Housing of a 120 x 120 x 38 mm, 48 V axial fan. It guides the air and carries the motor. Heights are from the outlet face.

- Tray: M4 screws on a 105 mm square, through either face.
- Impeller: 113 mm across, nine blades between heights 15 and 35.5. Turns anticlockwise, seen from the inlet. Hub rim 62 mm across at 12.5, may sink 0.8.
- Brass bearing tube: foot 14 mm across from height 4.5 up, with a groove 2 mm wide from 7 to 9. Hold it against 250 N along the axis.
- Driver board: 55 mm across, underside at 6.6, parts hanging 4 mm below it. The motor's losses of 9 W need air.
- Stator: its collar, radius 8.9 to 9.95, has a 1.7 mm notch to set its angle.
- Rotor cup: 53 mm across, mouth at 10.4.
- Four 1.4 mm leads go from the board to a corner, leaving between the mounting faces.
- Rubber cap 13.6 mm across under the tube; 40 mm label over it.
- Air to 70 °C, UL 94 V-0, 200,000 a year.

One piece has to be duct, mounting and motor base, so I mould it in PBT-GF30 V0 round the brass tube. One tool then sets tube and duct true to each other, and the tip gap stays even.

The duct is 115.4 mm across at its throat and opens both ways from there, so core and cavity draw apart. Its inlet has a 7.5 mm bell radius. Side slides form the outside between two 4 mm flanges, whose corners are cored by pockets.

Ten curved vanes and a straight lead strut carry the base: eleven against nine blades, with no common factor. Resin fills the tube's groove; 250 N on its 29 mm² flank is 9 MPa.

Six ribs, 1.8 mm thick, stiffen the base and end 0.5 mm under the board. One rises into a 1.5 mm key for the stator. Five bays have vents; the sixth lets the leads out, under a finger and over a hook, to a slit window in the corner. Two slots beside their groove take a cable tie.

The model, in CadQuery:

```python
"""Frame."""

from math import atan2, cos, degrees, hypot, radians, sin, tan
import cadquery as cq

SIDE, DEPTH, CORNER_R, WALL = 120, 38, 6, 2
HOLE_PITCH, HOLE_D, FLANGE = 105, 4.5, 4  # both flanges: standard fan 120 face; the host's M4 screws clamp one flange only
DRAFT, SHUT_DRAFT = 1, 3
THROAT_R, BELL_R, FLAT_WALL = 57.7, 7.5, 1.6
OUTLET_R = 62  # the outlet flares, and its flange has the same pockets as the inlet's
POCKET, POCKET_DEPTH = [(37.5, 57.8), (45.7, 51.4), (52.3, 57.8)], 2.5
WINDOW, SLIT_Y, SLIT_W = [(57.8, 36.5), (57.8, 48.8), (52.7, 43)], 41.6, 2.2
EJECTORS, EJECTOR_D, MARK_DEPTH = [(35.5, 57.7, 0), (45.5, 55.3, POCKET_DEPTH)], 3, 0.1
VANES, VANE_H, VANE_T, VANE_LEAN = 11, 11, 2.4, 10  # the lead strut takes the place of the first vane
VANE_LINE = [(29.5, 61), (44, 55.5), (63, 42)]  # radius and angle along the top edge
BASE_R, BASE_FLOOR, BOSS_R, BOSS_TOP, WELL_R = 31, 2.3, 8.6, 11.5, 6.5
RIBS, RIB_ANGLE, RIB_T, RIB_TOP, KEY_W, KEY_TOP = 6, 15, 1.8, 6.1, 1.5, 9  # the first rib rises to a key for the stator
VENT_R, VENT_W, VENT_SPAN = 24.5, 3, 20  # cooling air enters between the ribs
LABEL_D = 40
LABEL_RECESS = 0.3
SPRUE_R, SPRUE_D, STUB_H, DIMPLE_D, DIMPLE_DEPTH = 25, 3, 0.7, 7, 0.8  # the sprue is cut off in a dimple, under a rib
ARROW, ARROW_DEPTH = [(0, 0), (4, -2), (4, -0.7), (9, -0.7), (9, 0.7), (4, 0.7), (4, 2)], 0.3
ARROWS = [((-8, 20), 0), ((5, 16), 90)]  # tip and turn of those for rotation and flow, on the far side
LEAD_ANGLE = 24
LEAD_OFFSET = 16.2
LEAD_WAY = 6.4
STRUT_T, HOOK_FROM, HOOK_TO, HOOK_T, GROOVE_H, GROOVE_END = 2.4, 36, 50, 1.5, 2.7, 56
FINGER_AT, FINGER_W, FINGER_Z = 31, 3, 3.2  # keeps the leads down, away from the blades
TIE_AT = 64
TIE_SLOT = (3.5, 2)
TUBE_Z = 4.5
TUBE_D = 14
ANCHOR_Z = 2.5
ANCHOR_W = 2
ANCHOR_D = 12.6
BACK_R = 9
LINER = 0.95
RIB_ANGLES = [RIB_ANGLE + k * 360 / RIBS for k in range(RIBS)]
SLOPE = tan(radians(DRAFT))
BELL_Z = DEPTH - BELL_R
BELL_OUT = THROAT_R + (BELL_Z - VANE_H) * SLOPE * 0.75 + BELL_R


def polar(r, angle):
    return r * cos(radians(angle)), r * sin(radians(angle))


SPRUE = polar(SPRUE_R, LEAD_ANGLE + RIB_ANGLE + 180)


def stator(z=0):
    """The stator's workplane at a height; x runs along the leads."""
    return cq.Workplane("XY", origin=(0, 0, z)).transformed(rotate=(0, 0, LEAD_ANGLE))


def turned(*outline):
    """The solid of revolution of an outline of (radius, height)."""
    return cq.Workplane("XZ").polyline(outline).close().revolve(360, (0, 0, 0), (0, 1, 0))


def drafted_box(x, y, z, height, draft):
    """A box on the stator's plane, from its spans in x and y at z; the draft narrows its far end."""
    width, length = x[1] - x[0], y[1] - y[0]
    shrink = 2 * abs(height) * tan(radians(draft))
    return (
        stator(z)
        .center(sum(x) / 2, sum(y) / 2)
        .rect(width, length)
        .workplane(offset=height)
        .rect(width - shrink, length - shrink)
        .loft(ruled=True)
    )


def ring_sector(sketch, r, width, angle, span):
    """Draws a slot with round ends along an arc."""
    end, half = angle + span, width / 2
    cap_r, cap_turn = hypot(r, half), degrees(atan2(half, r))
    return (
        sketch.moveTo(*polar(r + half, angle))
        .threePointArc(polar(r + half, angle + span / 2), polar(r + half, end))
        .threePointArc(polar(cap_r, end + cap_turn), polar(r - half, end))
        .threePointArc(polar(r - half, angle + span / 2), polar(r - half, angle))
        .threePointArc(polar(cap_r, angle - cap_turn), polar(r + half, angle))
        .close()
    )


def frame_outside():
    """Duct and flanges as the slides form them; the flanges' inner faces are drafted."""
    far, duct_r = SIDE * 0.75, THROAT_R + WALL

    def under(r):
        return FLANGE + (HOLE_PITCH / 2 * 2 ** 0.5 - r) * SLOPE

    foot_r, neck_r = OUTLET_R + WALL / 2, duct_r + WALL
    neck = (neck_r, DEPTH - under(neck_r))
    body = (
        cq.Workplane("XZ")
        .polyline([neck, (far, DEPTH - under(far)), (far, DEPTH), (0, DEPTH), (0, 0), (far, 0),
                   (far, under(far)), (foot_r, under(foot_r)), (duct_r, VANE_H)])
        .lineTo(duct_r, BELL_Z - 1)
        .tangentArcPoint(neck, relative=False)
        .close()
        .revolve(360, (0, 0, 0), (0, 1, 0))
    )
    body = body.intersect(cq.Workplane().rect(SIDE, SIDE).extrude(DEPTH).edges("|Z").fillet(CORNER_R))
    core = cq.Workplane().circle(duct_r - ARROW_DEPTH).extrude(DEPTH)
    for (x, z), turn in ARROWS:
        arrow = (
            cq.Workplane("XZ", origin=(x, SIDE / 2, z))
            .transformed(rotate=(0, 0, turn))
            .polyline(ARROW)
            .close()
            .extrude(WALL)
        )
        body = body.cut(arrow.cut(core))
    return body


def vane(filled=False):
    """A guide vane, set to meet the swirl at 53 degrees in mid span; filled: the room over its upper face, which the core's steel reaches down into."""
    sections = []
    for h in (0, 1 / 3, 2 / 3, 1):
        lean, back = VANE_LEAN * (1 - 0.1 * h - 0.9 * h * h), VANE_T / 2 + 0.2 + h * VANE_H * tan(radians(SHUT_DRAFT))
        sides = [(lean, 0), (VANE_LEAN, back)] if filled else [(lean, -VANE_T / 2), (lean, VANE_T / 2)]
        a, b = [[polar(r, angle + turn + degrees(shift / r)) for r, angle in VANE_LINE] for turn, shift in sides]
        section = (
            cq.Workplane("XY", origin=(0, 0, h * VANE_H))
            .moveTo(*a[0])
            .threePointArc(a[1], a[2])
            .lineTo(*b[2])
            .threePointArc(b[1], b[0])
            .close()
        )
        sections.append(section.val())
    return cq.Workplane(obj=cq.Solid.makeLoft(sections))


def vane_span():
    """The ring between base and duct in which the vanes stand free."""
    rise = VANE_H * SLOPE
    return turned((BASE_R + 0.2 + rise, 0), (THROAT_R - 0.2 - rise, 0), (THROAT_R - 0.2, VANE_H), (BASE_R + 0.2, VANE_H))


def lead_way():
    """The room for the leads: out of the base, along the strut and over the hook."""
    return drafted_box((LABEL_D / 2 - 1.5, HOOK_TO + 0.5),
                       (LEAD_OFFSET - LEAD_WAY / 2 - HOOK_T - 0.5, LEAD_OFFSET + LEAD_WAY / 2),
                       HOOK_T, VANE_H, -DRAFT)


def pocket(outline, depth):
    """A drafted pocket with rounded corners, up from the lower face."""
    sketch = cq.Sketch().polygon([*outline, outline[0]]).vertices().fillet(0.4)
    return cq.Workplane().placeSketch(sketch).extrude(depth, taper=DRAFT)


def corner_pockets():
    """Seven pockets in a flange; the eighth is a slit window for the leads."""
    through = FLANGE + 0.3
    slit = cq.Workplane().center(SIDE / 2, SLIT_Y).rect(3 * WALL, SLIT_W).extrude(through, taper=DRAFT)
    rooms = pocket(WINDOW, through).union(slit)
    one = pocket(POCKET, POCKET_DEPTH)
    other = pocket([(y, x) for x, y in reversed(POCKET)], POCKET_DEPTH)
    for k in range(4):
        rooms = rooms.union(one.rotate((0, 0, 0), (0, 0, 1), 90 * k))
    for k in range(1, 4):
        rooms = rooms.union(other.rotate((0, 0, 0), (0, 0, 1), 90 * k))
    return rooms


def make_air():
    flat = SIDE - 2 * FLAT_WALL
    # bell mouth, throat and diffuser round the motor base
    air = (
        cq.Workplane("XZ")
        .polyline([(BELL_OUT, DEPTH), (0, DEPTH), (0, VANE_H), (BASE_R, VANE_H), (BASE_R - VANE_H * SLOPE, 0),
                   (OUTLET_R, 0), (THROAT_R, VANE_H), (BELL_OUT - BELL_R, BELL_Z)])
        .threePointArc((BELL_OUT - BELL_R * cos(radians(45)), BELL_Z + BELL_R * sin(radians(45))), (BELL_OUT, DEPTH))
        .close()
        .revolve(360, (0, 0, 0), (0, 1, 0))
    )
    # flats where the flares meet the sides
    half = cq.Workplane().rect(flat, flat).extrude(DEPTH / 2, taper=DRAFT)
    air = air.intersect(half.union(half.mirror("XY", (0, 0, DEPTH / 2))))
    blade = vane().union(vane(filled=True).cut(vane_span()))
    for k in range(1, VANES):
        air = air.cut(blade.rotate((0, 0, 0), (0, 0, 1), k * 360 / VANES))
    # lead strut
    strut_y = LEAD_OFFSET + LEAD_WAY / 2 - 0.4
    return air.cut(drafted_box((LABEL_D / 2, OUTLET_R), (strut_y, strut_y + STRUT_T), VANE_H, -VANE_H, DRAFT / 2))


def make_frame():
    base_in = BASE_R - WALL
    frame = frame_outside().cut(make_air())

    # label recess, ring well, tube boss and board room
    frame = frame.cut(turned(
        (0, 0), (LABEL_D / 2 + 0.5, 0), (LABEL_D / 2 + 0.5, LABEL_RECESS), (WELL_R + 0.05, LABEL_RECESS), (WELL_R - 0.05, TUBE_Z),
        (TUBE_D / 2, TUBE_Z), (TUBE_D / 2, TUBE_Z + ANCHOR_Z), (ANCHOR_D / 2, TUBE_Z + ANCHOR_Z), (ANCHOR_D / 2, TUBE_Z + ANCHOR_Z + ANCHOR_W),
        (TUBE_D / 2, TUBE_Z + ANCHOR_Z + ANCHOR_W), (TUBE_D / 2, BOSS_TOP), (BOSS_R, BOSS_TOP),
        (BOSS_R + 0.15, BASE_FLOOR + 1), (BOSS_R + 1, BASE_FLOOR), (base_in - 1, BASE_FLOOR), (base_in - 0.1, BASE_FLOOR + 1),
        (base_in + 0.1, VANE_H), (base_in + 0.1, DEPTH), (0, DEPTH)))

    # ribs from boss to wall
    frame = frame.union(
        stator(HOOK_T)
        .polarArray(BOSS_R - 1, RIB_ANGLE, 360, RIBS)
        .rect(BASE_R - BOSS_R, RIB_T, centered=(False, True))
        .extrude(RIB_TOP - HOOK_T, taper=DRAFT)
    )
    # key
    frame = frame.union(
        stator(RIB_TOP)
        .polarArray(BOSS_R, RIB_ANGLE, 360, 1)
        .rect(2 * (BACK_R + LINER - BOSS_R - 0.2), KEY_W)
        .extrude(KEY_TOP - RIB_TOP, taper=DRAFT)
    )
    # vents in all bays but that of the leads
    vents = stator()
    for angle in RIB_ANGLES[1:]:
        vents = ring_sector(vents, VENT_R, VENT_W, angle + 180 / RIBS - VENT_SPAN / 2, VENT_SPAN)
    frame = frame.cut(vents.extrude(BASE_FLOOR))

    frame = frame.cut(cq.Workplane().center(*SPRUE).circle(DIMPLE_D / 2).extrude(DIMPLE_DEPTH))
    frame = frame.union(
        cq.Workplane("XY", origin=(0, 0, DIMPLE_DEPTH - STUB_H)).center(*SPRUE).circle(SPRUE_D / 2).extrude(STUB_H)
    )

    frame = frame.cut(lead_way())
    frame = frame.union(
        stator(FINGER_Z).center(FINGER_AT, LEAD_OFFSET + 0.5).rect(FINGER_W, LEAD_WAY + 1).extrude(HOOK_T)
    )
    # hook under the leads
    edge = LEAD_OFFSET - LEAD_WAY / 2
    frame = frame.union(
        cq.Workplane("YZ", origin=(HOOK_FROM, 0, 0))
        .polyline([(edge - HOOK_T, 0), (edge + LEAD_WAY + 1, 0), (edge + LEAD_WAY + 1, HOOK_T), (edge, HOOK_T),
                   (edge, 2 * HOOK_T), (edge - HOOK_T, 2 * HOOK_T)])
        .close()
        .extrude(HOOK_TO - HOOK_FROM)
        .rotate((0, 0, 0), (0, 0, 1), LEAD_ANGLE)
    )
    # groove that takes the leads to the window
    frame = frame.cut(
        stator()
        .center(OUTLET_R, LEAD_OFFSET)
        .rect(2 * (OUTLET_R - HOOK_TO - 1), LEAD_WAY)
        .extrude(GROOVE_H)
        .intersect(cq.Workplane().box(2 * GROOVE_END, SIDE, SIDE))
    )
    # slots for the cable tie, each side of the groove
    tie_y = (LEAD_WAY + TIE_SLOT[1]) / 2
    frame = frame.cut(
        stator()
        .pushPoints([(TIE_AT, LEAD_OFFSET - tie_y), (TIE_AT, LEAD_OFFSET + tie_y)])
        .rect(*TIE_SLOT)
        .extrude(FLANGE + 0.3)
    )

    pockets = corner_pockets()
    frame = frame.cut(pockets).cut(pockets.mirror("XY", (0, 0, DEPTH / 2)))
    frame = frame.cut(cq.Workplane().rarray(HOLE_PITCH, HOLE_PITCH, 2, 2).circle(HOLE_D / 2).extrude(DEPTH))
    for x, y, below in EJECTORS:
        frame = frame.cut(
            cq.Workplane("XY", origin=(0, 0, DEPTH - below))
            .rarray(2 * x, 2 * y, 2, 2)
            .circle(EJECTOR_D / 2)
            .extrude(-MARK_DEPTH)
        )
    return frame


result = make_frame()
```
